The bar that people push and pull on a platform cart, 200 a year.

From its middle: two posts of 30 mm square tube come up from below at ±190, cut to suit your bar and welded on. The whole grip is 590 wide, but the last 65 at each end is a plastic cap with a radio in it, which must have no metal round it. Each cap has a spigot 28.6 across that goes 30 into the bar, and must end up flush with it. A 2.9 mm tapping screw holds it, 22 in from the bar's end, 72 degrees round from the posts toward the front.

A radio lead comes up inside the left post, with a plug that passes a 15 mm hole. Someone may shove or haul with 300 N at the middle. It's powder-coated after welding.

The caps decide the bore and the hand decides the outside. A round tube of 32 x 1.5 has a 29 bore, 0.2 clear all round the 28.6 spigot, and 32 is a comfortable size to hold. That needs a smooth bore: ordinary welded tube has a bead along the inside. Above 0.2 it pushes the cap off centre, and above 0.4, which is common, it stops the spigot. Order the tube with its inside bead removed, or grind the bead flush for 32 in from each end before coating.

For strength it has plenty. 300 N midway between posts 380 apart gives 300 × 380 / 4 = 28,500 N mm; the tube's section modulus is 1,047 mm³, so 27 MPa. S235 tube welds readily to the posts.

The bar is sawn to 460, which leaves 65 free of steel at each end. It stays straight, so once the bead is gone it needs only drilling. Two 15 mm holes at ±190, in the lower wall only, open into the posts. The left one passes the lead, and both let hot gas out while the joints are welded. They lie where a push or pull hardly stresses the wall.

Two 3.4 holes at ±208 take the cap screws, turned 72 degrees from the 15 mm holes.

The model, in OpenSCAD:

```openscad
// Grip.

$fn = 96;

CLEAR = 3.4; // ISO 273 clearance hole, M3
WIDTH = 590;
RAIL_X = 190;
POST_WALL = 1.5;
POST_X = RAIL_X;
LEAN = 18;
GRIP_D = 32;
GRIP_WAY = 15;
GRIP_CAP = 65;
CAP_SCREW = 22;
CAP_SCREW_X = WIDTH / 2 - GRIP_CAP - CAP_SCREW;

module grip() {
    difference() {
        rotate([90, 0, 90])
            linear_extrude(height = WIDTH - 2 * GRIP_CAP, center = true)
                difference() {
                    circle(d = GRIP_D);
                    circle(r = GRIP_D / 2 - POST_WALL);
                }

        // vents and cable ways into the uprights
        for (x = [-POST_X, POST_X])
            translate([x, 0, -GRIP_D])
                cylinder(d = GRIP_WAY, h = GRIP_D);

        // cap screws, square to the lean
        for (x = [-CAP_SCREW_X, CAP_SCREW_X])
            translate([x, 0, 0])
                rotate([-90 - LEAN, 0, 0])
                    cylinder(d = CLEAR, h = GRIP_D);
    }
}

grip();
```
